- Under a trainer's seat, two flat steel strips lie across a central beam. This part props each half of a strip: four in a machine, 480 a year.
- Beam: box tube 31.75 mm wide and 50.8 mm deep, its top against the strips.
- Strips: 44 mm wide, 6.35 mm thick, reaching 120 mm to each side of the beam's middle.
- A seat screw passes through the strip 90 mm from the beam's middle. It must stay reachable from below.
- Worst load: a heavy user drops onto one side of the seat, 1,200 N at one screw.
- The parts are welded together and coated.

Without a prop, 1,200 N at 74 mm from the beam's side bends the strip with 89 N m. Its section modulus is 296 mm³, so it would see 300 MPa, too close to the yield of S355 for a seat that people drop onto.

A triangular plate on edge fixes this with little steel. It is 46 mm deep at the beam, nearly the beam's full side, and 4.76 mm thick. Alone it has 1,679 mm³ at the beam and sees 53 MPa there, and at most 58 MPa along its taper. It reaches 84 mm out, 10 mm past the screw, so the load comes down over the gusset. Being thin, it can stand beside the screw and leave the head free for a key.

The depth tapers to 8 mm at the tip, since the bending falls to nothing there. The lower corners are rounded 3 mm. Laser cutting gives the whole shape, and tumbling breaks the edges.

The part in CadQuery (millimetres):

```python
"""Seat gusset. From the beam's side along x, under the strip."""

import cadquery as cq

PLATE = 4.76

GUSSET = (84, 46, 8)

reach, root, tip = GUSSET

result = (
    cq.Workplane("XY")
    .polyline([(0, 0), (reach, 0), (reach, -tip), (tip, -root), (0, -root)])
    .close()
    .extrude(PLATE)
    .edges(
        cq.selectors.NearestToPointSelector((reach, -tip, PLATE / 2))
        + cq.selectors.NearestToPointSelector((tip, -root, PLATE / 2))
    )
    .fillet(3)
)
```
